- Job: keep splashes and oil mist out between a robot joint's housing and its removable lid (IP54).
- Datum: the joint's axis, where it crosses the housing's flat rim. The rim slopes 20° to the square section.
- The housing is 118 mm across and its wall is 3 mm thick at the rim. Over the side port, on the rim's high side, a blend widens the rim outwards, to 61.4 mm from the axis at most.
- The lid's edge is parallel to the rim and about 3 mm wide, from 56.8 mm to about 59.9 mm from the axis.
- Screw posts set the gap between the two at 1 mm, give or take 0.2 mm.
- It must stay in place when the lid is off, and bear frying oil.
- Needed: 9,000 a year.

The gap varies by 0.4 mm in all, so the seal has to be soft. Closed-cell nitrile foam bears frying oil and yields without loading the lid much. At 1.5 mm thick it is squeezed by a third at the nominal gap, by 20% at the widest and by 47% at the narrowest.

A round housing cut at 20° has an oval rim, so the seal is an oval ring: 126.0 by 118.4 mm outside, 119.2 by 112 mm inside. It covers the wall and stands 0.2 mm proud outside, except over the side port: there up to 2.2 mm of the widened rim lies bare outside it. The lid's edge doesn't reach much further, so the seal is squeezed there as elsewhere.

It is flat, so a steel-rule die cuts it from sheet with an adhesive back, which holds it to the housing.

CAD program (FreeCAD, mm):

```python
"""Large lid seal, drawn flat: z = 0 is the housing's rim, and z stands square to it, 20° off the joint's axis."""

import FreeCAD as App
import Part
from FreeCAD import Vector
from math import cos, radians

RIM_SLOPE = 20
LID_SEAL_T = 1.5
LID_SEAL_W = 3

barrel = 59


def oval(major, minor):
    edge = Part.Ellipse(Vector(0, 0, 0), major, minor).toShape()
    return Part.Face(Part.Wire([edge])).extrude(Vector(0, 0, LID_SEAL_T))


outer, inner = [(r / cos(radians(RIM_SLOPE)), r) for r in (barrel + 0.2, barrel - LID_SEAL_W)]
seal = oval(*outer).cut(oval(*inner))

result = seal
Part.show(result)
```
